Neutral passes straight through a voltage stabiliser, from the supply's terminal to the load's. This part connects the two and collects the inside neutral leads. Datum: centre of the terminal block on its mounting face; x across, y inward along the terminals, z off the face.
- Neutral terminals at x = ±19: mouths 9 x 9, sill at z = 5.6, inner ends at y = 16. An M8 set screw at y = 9 clamps this part; the house cable needs the space below y = 0.
- Insulated leads enter the terminals at x = -38, 0 and 38 from the same side, and must stay free.
- The mounting face is earthed steel, ending at y = 22. Keep 5.5 mm of air to it.
- Three M6 cable lugs at x = -22, 0 and 22, z = -14, facing +y: two carry 21 A each, the middle one 0.2 A.
- Up to 132 A continuous through either terminal.
- 0 to 40 °C, indoors. One per unit, 1,200 a year.

I make the link as a fork: two pins enter the neutral terminals, and the bar that joins them drops behind the end of the steel. The bar's upper edge is at z = -5, so the three leads beside and between the pins run in above it.

The 9 mm mouth limits a pin to 8 mm of width. In 4 mm plate that is 32 mm², and 132 A gives 4.1 A/mm². Copper suits that; brass, with about a quarter of the conductivity, would produce four times the heat. The bar is 18 wide and keeps 12 x 4 = 48 mm² beside a stud hole.

Each pin ends at y = 1, so it lies under the whole M8 screw but leaves the cable its half of the terminal. It passes 5.6 mm above the steel, and the bar stands 8 mm beyond the steel's end.

The blank is laser-cut, and both pins are bent in one stroke. Tin keeps the contact faces from oxidising. Three 6 mm holes take pressed-in M6 studs for the lugs.

The model, in build123d:

```python
"""Neutral link."""

from build123d import *

STUD_MARGIN = 10
WAY_XS = [19 * k for k in range(-2, 3)]
MOUTH_SILL = 3
BLOCK_FLOOR = 2.6
NEUTRAL_T, NEUTRAL_PIN_W, NEUTRAL_Y, NEUTRAL_BAR_Z, NEUTRAL_BAR_W = 4, 8, 30, -14, 18
NEUTRAL_STUD_XS = (-22, 0, 22)


def bent_strip(points, t, radius=None):
    """Section of bent sheet. One face runs through the points and the metal lies to their left."""
    radius = radius or t
    near = [Vector(*p) for p in points]
    ways = [(b - a).normalized() for a, b in zip(near, near[1:])]
    lefts = [Vector(-way.Y, way.X) for way in ways]
    far = [p + (a + b) * (t / (1 + a.dot(b))) for p, a, b in zip(near, lefts[:1] + lefts, lefts + lefts[-1:])]
    with BuildSketch() as section:
        Polygon(*near, *far[::-1], align=None)
        for p, q, a, b in zip(near[1:], far[1:], ways, ways[1:]):
            outer, inner = (p, q) if a.cross(b).Z > 0 else (q, p)
            fillet(section.vertices().sort_by_distance(inner)[0], radius)
            fillet(section.vertices().sort_by_distance(outer)[0], radius + t)
    return section.sketch


sill = BLOCK_FLOOR + MOUTH_SILL
half = NEUTRAL_STUD_XS[-1] + STUD_MARGIN
with BuildPart() as link:
    with BuildSketch(Plane.YZ):
        add(bent_strip([(1, sill), (NEUTRAL_Y, sill), (NEUTRAL_Y, NEUTRAL_BAR_Z - NEUTRAL_BAR_W / 2)], NEUTRAL_T))
    extrude(amount=half, both=True)
    with BuildSketch(Plane.XZ):
        with Locations((0, NEUTRAL_BAR_Z)):
            RectangleRounded(2 * half, NEUTRAL_BAR_W, 2)
            with Locations((WAY_XS[1], 0), (WAY_XS[3], 0)):
                Rectangle(NEUTRAL_PIN_W, NEUTRAL_Y, align=(Align.CENTER, Align.MIN))
            with Locations(*[(x, 0) for x in NEUTRAL_STUD_XS]):
                Circle(6 / 2, mode=Mode.SUBTRACT)
    extrude(amount=-2 * NEUTRAL_Y, mode=Mode.INTERSECT)

result = link.part
```
